The front end of a wheelchair's plastic side guard needs a fixing point on top of the frame's top rail, which is 22 mm wide. One M5 bolt, running crosswise 9 mm above the rail, clamps the guard's boss to the outer face, with a locknut inside; a rider's thigh may push on the guard with about 100 N. Directly above runs a seat rail, a 22 mm tube whose underside is 18 mm over the top rail and whose axis is 9 mm inboard of the top rail's centre. It is welded on, 600 a year.

The seat rail overhead decides the height. I stand a flat plate on the rail's centreline, 17 mm tall. Its inner face is 3 mm inboard of centre, where the round seat rail has already curved up to nearly 20 mm, so about 2.4 mm stays clear between the two.

The plate is 6 mm 6061-T6, laser-cut and welded along its foot. At 22 mm wide, that foot has a section modulus of 22 x 6² / 6 = 132 mm³. A push of 100 N at the bolt, 9 mm up, gives 0.9 N m, or 7 MPa. But the thigh pushes higher: the guard's front stands about 120 mm over the rail. If the guard's other bolts, on the back post, took none of the twist, 100 N up there would give 12 N m, or 91 MPa. Beside a weld 6061-T6 yields at roughly 105 MPa, so the 6 mm plate carries even that, though narrowly; 5 mm, at 131 MPa, would not. The 6 mm also gives the weld a solid edge.

The hole is 5.5 mm, which leaves the bolt a little play to meet the moulded guard. Above it 5 mm of metal remains, and the top corners are rounded to 5 mm.

The part in CadQuery (millimetres):

```python
"""Guard tab. The origin is on the bolt's axis, midway through the plate; y points up, and the rail's top is at y = -9."""

import cadquery as cq

PLATE_T = 6
TOP_H = 34
TOP_Z = 152
GUARD_TAB = (349, 178)

RAIL_TOP = TOP_Z + TOP_H / 2


def make_guard_tab():
    foot = RAIL_TOP - GUARD_TAB[1]
    return (
        cq.Workplane("XY")
        .polyline([(-11, foot), (11, foot), (11, 8), (-11, 8)])
        .close()
        .extrude(PLATE_T / 2, both=True)
        .edges("|Z")
        .edges(">Y")
        .fillet(5)
        .faces(">Z")
        .workplane(origin=(0, 0, 0))
        .hole(5.5)
    )


result = make_guard_tab()
```
